- Job: closes the open end of a robot joint's housing against dust and splashes. It comes off for service.
- Datum: the joint's axis. Height 0 is where the housing's slanted rim crosses it; angle 0° is the rim's high side.
- Rim: 151 mm across, rising 17° towards 0°. A foam gasket on it is 1 mm thick when squeezed. The housing's inner wall is 71.5 to 72.5 mm from the axis.
- Five posts with M3 threads stand at radius 62. Their tops are at 24.2 mm (24°), 19.2 (96°), 9.2 (168°), 14.2 (240°) and 24.2 (312°).
- Electronics inside rise to 4 mm within radius 45.
- People lean on it and knock it sideways; the slender posts must not take that push.
- 6,000 a year.

Six thousand a year of a closed, curved shell pays for an injection mould. PP is tough enough for knocks. The mould parts on the slanted rim, and the sides lean inward from there, so the lid releases without slides.

The wall is 2.2 mm. The top is 26 mm above the datum on the axis and tilts 6° towards the high side, to follow the posts. Each screw sits in a notch 7.5 mm wide that is open to the outside and widens upward by 8°, so core and cavity form it. Its floor rests on the post and has a 3.4 mm hole.

Ten ribs inside reach 3 mm past the rim into the housing, with 0.3 mm of play. They meet the housing's wall, so that a sideways push bends the posts by little more than that play. Each is pushed 4 mm below its root, and so measures 8 mm towards the axis: PP then yields at about 100 N (30 MPa x 1.3 x 8² / 6 / 4). A rib of 2 mm would yield at about 6.5 N and leave the rest to the posts. The ribs end about 63 mm from the axis, well outside the electronics. They are 1.2 mm thick at the tip and thicken upward for draft, to about 2 mm on the deep side. A band 0.8 mm proud runs round the edge.

The model, in CadQuery:

```python
"""Large lid. The brief's height 0 is z = 60 here, and its angle 0° is +x."""

import math
import cadquery as cq

SCREW_CLEAR = 3.4
DRAFT = 1.2
LID_WALL, LID_BAND, LID_BAND_H, LID_POCKET, LID_POCKET_DEEP = 2.2, 0.8, 3.5, 7.5, 6
LID_RIB_T, LID_RIB_W, LID_TIP, LID_PLAY = 1.2, 8, 3, 0.3  # 8 towards the axis: a rib carries about 100 N at its tip
GASKET_FITTED = 1

r, wall = 75.5, 3
rim, slant, top, tilt, taper, edge = 60, 17, 86, 6, 4, 10  # the lid's rim and top
post_r, post_angles = 62, (24, 96, 168, 240, 312)
plate_top = 39.2


def tan(degrees):
    return math.tan(math.radians(degrees))


def polar(r, degrees):
    return r * math.cos(math.radians(degrees)), r * math.sin(math.radians(degrees))


posts = [
    (a, 5 * round((top + polar(post_r, a)[0] * tan(tilt) - LID_POCKET_DEEP - LID_WALL - plate_top) / 5))
    for a in post_angles
]
lid_z = rim + GASKET_FITTED / math.cos(math.radians(slant))  # the lid's slanted underside, on the axis


def tilted(z, degrees):
    """A plane through the axis at z, rising towards +x."""
    c, s = polar(1, degrees)
    return cq.Plane(origin=(0, 0, z), xDir=(c, 0, s), normal=(-s, 0, c))


def rim_outline(radius, z):
    return cq.Workplane(tilted(z, slant)).ellipse(radius / math.cos(math.radians(slant)), radius).val()


def lid_dome(inset):
    """From the slanted rim to the gently tilted top; inset moves every face inward."""
    top_outline = cq.Workplane(tilted(top - inset, tilt)).moveTo(taper / 3, 0).circle(r - taper - inset).val()
    dome = cq.Solid.makeLoft([rim_outline(r - inset, lid_z), top_outline], True)
    return cq.Workplane(obj=dome).faces(">Z").edges().fillet(edge - inset)


def cut_lid_pockets(body, grown):
    """A notch in the lid's edge for each screw's head."""
    width, height = LID_POCKET + 2 * grown, LID_POCKET_DEEP + 6
    wider = width + 2 * height * tan(8)
    for a, post in posts:
        notch = (
            cq.Workplane("XY", origin=(post_r + 8, 0, plate_top + post + LID_WALL - grown))
            .slot2D(16 + width, width)
            .workplane(offset=height)
            .slot2D(16 + wider, wider)
            .loft(ruled=True)
            .rotate((0, 0, 0), (0, 0, 1), a)
        )
        body = body.cut(notch)
    return body


def lid_rib(angle):
    """Its tip enters the housing, and is deep enough towards the axis to keep a sideways push on the lid off the posts"""
    wall_r, wall_top = r - wall, rim + r * tan(slant) + 1
    rim_z = rim + polar(wall_r, angle)[0] * tan(slant)
    tip, step = rim_z - LID_TIP, rim_z + GASKET_FITTED + 1
    tip_r = wall_r - (wall_top - rim_z + LID_TIP) * tan(DRAFT) - LID_PLAY
    length, growth = 4 * LID_RIB_W, 2 * r * tan(0.6)
    envelope = (
        cq.Workplane("YZ")
        .polyline([
            (0, tip), (tip_r - 1, tip), (tip_r, tip + 1), (tip_r, step),
            (r, step), (r, tip + r), (0, tip + r),
        ])
        .close()
        .revolve(360, (0, 0, 0), (0, 1, 0))
    )
    return (
        cq.Workplane("XY", origin=(tip_r - LID_RIB_W + length / 2, 0, tip))
        .rect(length, LID_RIB_T)
        .workplane(offset=r)
        .rect(length + growth, LID_RIB_T + growth)
        .loft(ruled=True)
        .intersect(envelope)
        .rotate((0, 0, 0), (0, 0, 1), angle)
    )


ribs = [lid_rib(a + side * 120 / len(post_angles)) for a in post_angles for side in (-1, 1)]

# outside, with the band round the rim
band = cq.Solid.makeLoft(
    [rim_outline(r + LID_BAND, lid_z), rim_outline(r + LID_BAND - 0.3, lid_z + LID_BAND_H)], True
)
skin = cut_lid_pockets(lid_dome(0).union(cq.Workplane(obj=band)), 0)

# the room inside
room = lid_dome(LID_WALL)
for rib in ribs:
    room = room.cut(rib)
room = cut_lid_pockets(room, LID_WALL)

lid = skin.cut(room)

# the ribs' tips, below the rim
below = cq.Workplane(tilted(lid_z, slant)).rect(4 * r, 4 * r).extrude(-r)
for rib in ribs:
    lid = lid.union(rib.intersect(below))

# screw holes
for a, post in posts:
    x, y = polar(post_r, a)
    lid = lid.cut(cq.Workplane("XY", origin=(x, y, plate_top + post)).circle(SCREW_CLEAR / 2).extrude(LID_WALL))

result = lid
```
